Inside a machine cabinet, switchgear sits on a 440 mm top-hat rail, 3.3 kg together, and this part carries the rail on the cabinet's side wall. The rail takes three M4 screws, at its middle and 180 mm to each side. Four M4 screws come through the 2 mm wall from outside, at ±236 mm across and ±100 mm up from the same middle. Fitters equip the part on a bench and then bring it into the cabinet from below, so they can't hold nuts behind it. The screws' ends need room between rail and wall. The cabinet is dry, and 150 parts a year are wanted.

The rail's screws need room behind them, and the wall's screws need threads that stay put. A hat-shaped sheet answers the first: four bends lift its middle 20 mm off the wall and leave a foot along each side. The same bends stiffen it, so 2 mm sheet is ample for 3.3 kg.

The raised face is 454 mm wide, which backs the whole 440 mm rail. The feet bring the total width to 494 mm, and the height is 260 mm, which puts 30 mm of metal beyond the wall's screws.

Seven self-clinching M4 nuts, pressed into 5.4 mm holes, carry the threads: two in each foot and three behind the rail. The laser cuts the holes along with the outline, before the sheet is bent.

I use galvanised DX51D, laser-cut and bent, because it can go into a dry cabinet without a coat of paint.

The model, in FreeCAD:

```python
"""Back plate."""

import math
import FreeCAD as App
import Part
from FreeCAD import Vector

SHEET, SHEET_BEND = 2, 2
CLINCH_HOLE = 5.4  # M4 self-clinching nuts carry the threads in the sheet
BACK_PLATE = dict(width=450, height=260, stand=20, foot=22, bolts=200)
DIN_BOLTS = (-180, 0, 180)
Y, Z = Vector(0, 1, 0), Vector(0, 0, 1)


def figure(points):
    """A closed outline through (u, v) points; a third number rounds that corner."""
    corners = [Vector(p[0], p[1], 0) for p in points]
    rounds = []
    for i, (u, v, *radius) in enumerate(points):
        corner = corners[i]
        if not radius:
            rounds.append((corner, corner, None))
            continue
        r = radius[0]
        back = (corners[i - 1] - corner).normalize()
        ahead = (corners[(i + 1) % len(corners)] - corner).normalize()
        angle = back.getAngle(ahead) / 2
        start = corner + back * (r / math.tan(angle))
        end = corner + ahead * (r / math.tan(angle))
        middle = corner + (back + ahead).normalize() * (r / math.sin(angle) - r)
        rounds.append((start, end, Part.Arc(start, middle, end).toShape()))
    edges = []
    for i, (start, end, arc) in enumerate(rounds):
        edges.append(Part.LineSegment(rounds[i - 1][1], start).toShape())
        if arc:
            edges.append(arc)
    return Part.Face(Part.Wire(edges))


def bent_faces(path, t, radii):
    """The two faces of a bent sheet as corner points: the metal lies to the left of path, and radii are the inside radii of its bends."""
    ways = [(Vector(*b) - Vector(*a)).normalize() for a, b in zip(path, path[1:])]
    here, there = [], []
    for point, before, after, radius in zip(path, [ways[0], *ways], [*ways, ways[-1]], [0, *radii, 0]):
        across = Vector(*point) + Z.cross(before + after) * (t / (1 + before.dot(after)))
        left = before.cross(after).z > 0
        here.append((*point, radius + t * left) if radius else point)
        there.append((across.x, across.y, radius + t * (not left)) if radius else (across.x, across.y))
    return here, there


def bent_section(path, t, radii):
    here, there = bent_faces(path, t, radii)
    return figure(here + there[::-1])


def holes(places, d):
    return [Part.makeCylinder(d / 2, SHEET, p, -Y) for p in places]


width, height, stand, foot, bolts = (BACK_PLATE[k] for k in ("width", "height", "stand", "foot", "bolts"))
BACK_PLATE_SCREWS = [Vector(u * (width + foot) / 2, 0, v * bolts / 2) for u in (-1, 1) for v in (-1, 1)]

half = [(width / 2 + foot, 0), (width / 2, 0), (width / 2, -stand)]
section = bent_section(half + [(-x, y) for x, y in half[::-1]], SHEET, [SHEET_BEND] * 4)
section.translate(Vector(0, 0, -height / 2))
plate = section.extrude(Vector(0, 0, height))
plate = plate.cut(
    holes(BACK_PLATE_SCREWS, CLINCH_HOLE)
    + holes([Vector(x, -stand, 0) for x in DIN_BOLTS], CLINCH_HOLE)
)

result = plate
Part.show(result)
```
